- Turns the arm of an underwater vehicle about an upright axis. It carries a worm wheel in an oil-filled case and the arm's turntable above.
- Datum: the wheel's middle plane; heights along the axis.
- Wheel: hub 26 mm long, bore 20 mm, two opposite keyways for 6 x 6 x 25 keys.
- Bearings 20 x 32 x 7, from 16 to 23 mm above and below. A loose spacer fills the gap between wheel and upper bearing.
- Lip seals of 19 mm bore, from 29.5 to 36.5 mm above and below; sea outside them.
- Turntable: aluminium, from 38 to 54 mm above. Its eye is 17.06 mm round with two flats 13 apart, parallel to the plane in which the arm tips. An M6 screw and washer hold it down.
- Torque: 20 N m, 35 peak. Tipping moment: 55 N m if the hand jams.
- Six a year.

Both ends stand in the sea and both seals run on bare metal, so the shaft is stainless steel 316, turned, with seats, seal tracks and flats ground.

It steps down outward: 20 mm at wheel and bearings, 19 at the seals, 17 at the turntable. Bearings and seals pass the steps outside their own without scraping them, and a cone of about 20 degrees leads each seal's lip onto its track. Only the wheel has to slide over a seat of its own diameter, the upper bearing's, with 0.014 mm of play as drawn; it goes on oiled and square. A collar of 23 mm below the wheel locates wheel and lower bearing. Lower bearing and seal go on from below, the rest from above.

Two keyways, 3.5 mm deep, share the torque. They never share it quite evenly: at 35 N m the harder-worked key presses on its hub with about 49 MPa.

The upper end has flats ground to 12.96 mm, a sliding fit in the eye. Since they lie parallel to the arm's plane, the tipping moment meets the full 17 mm depth: 55 N m gives about 122 MPa, of some 205 at yield. An M6 thread, 16 deep, takes the screw.

The model, in CadQuery:

```python
"""Yaw shaft."""

import cadquery as cq

PITCH = {3: 0.5, 4: 0.7, 5: 0.8, 6: 1, 8: 1.25, 10: 1.5, 12: 1.5, 20: 1.5}  # M12 and M20 are fine, as on cable glands
BEARINGS = {696: (6, 15, 5), 6804: (20, 32, 7), 6902: (15, 28, 7), 7001: (12, 28, 8), 7902: (15, 28, 7)}
SEAL_LEAD = 2.8
SEAT = 0.006
BORE_LEAD = 1

WHEEL_HUB = (20.02, 34, 26)  # bore, diameter, length
KEY = (6, 25)
KEY_FLOOR = 6.5
KEY_ANGLES = (0, 180)
LINK_T = 8
LINK_AT = 38
SHAFT_D = 17
EYE_FLATS = 13
COVER_IN = 16
SHAFT_FLATS = EYE_FLATS - 0.04  # ground, so that they slide into the broached eye and leave the turntable only 0.2 degrees of play each way
TURNTABLE_T = 16
END_GAP = 0.3
YAW_SHAFT_END = LINK_AT + TURNTABLE_T - END_GAP
SHAFT_SEAT, SHAFT_COLLAR, JOINT_SEAL = BEARINGS[6804][0], 23, (19, 30)
SHAFT_SEAT_END = COVER_IN + BEARINGS[6804][2] + 0.5
END_CHAMFER = 1
TAP, TAP_DEPTH = 6, 16

# It steps down toward each end: wheel and bearing, the seal's track, and the end, which the lip passes untouched; the upper end runs on for the turntable's flats.
r, hub = (SHAFT_SEAT + SEAT) / 2, WHEEL_HUB[2] / 2
profile = [
    (0, -LINK_AT),
    (SHAFT_D / 2, -LINK_AT),
    (JOINT_SEAL[0] / 2, -(LINK_AT - SEAL_LEAD)),
    (JOINT_SEAL[0] / 2, -(SHAFT_SEAT_END + BORE_LEAD)),
    (r, -SHAFT_SEAT_END),
    (r, -COVER_IN),
    (SHAFT_COLLAR / 2, -COVER_IN),
    (SHAFT_COLLAR / 2, -hub),
    (r, -hub),
    (r, SHAFT_SEAT_END),
    (JOINT_SEAL[0] / 2, SHAFT_SEAT_END + BORE_LEAD),
    (JOINT_SEAL[0] / 2, LINK_AT - SEAL_LEAD),
    (SHAFT_D / 2, LINK_AT),
    (SHAFT_D / 2, YAW_SHAFT_END - END_CHAMFER),
    (SHAFT_D / 2 - END_CHAMFER, YAW_SHAFT_END),
    (0, YAW_SHAFT_END),
]
shaft = cq.Workplane("XZ").polyline(profile).close().revolve(360, (0, 0, 0), (0, 1, 0))

flats = (
    cq.Workplane("XY", origin=(0, 0, LINK_AT + TURNTABLE_T / 2))
    .pushPoints([(0, s * (SHAFT_FLATS + LINK_T) / 2) for s in (-1, 1)])
    .box(SHAFT_D, LINK_T, TURNTABLE_T, combine=False)
)
shaft = shaft.cut(flats)

keyway = cq.Workplane("YZ").workplane(offset=KEY_FLOOR).slot2D(KEY[1], KEY[0], 90).extrude(KEY[0])
for angle in KEY_ANGLES:
    shaft = shaft.cut(keyway.rotate((0, 0, 0), (0, 0, 1), angle))

# under a blind thread the core hole runs two pitches on
shaft = (
    shaft.faces(">Z")
    .workplane(origin=(0, 0, YAW_SHAFT_END))
    .cboreHole(TAP - PITCH[TAP], TAP, TAP_DEPTH, TAP_DEPTH + 2 * PITCH[TAP])
)

result = shaft
```
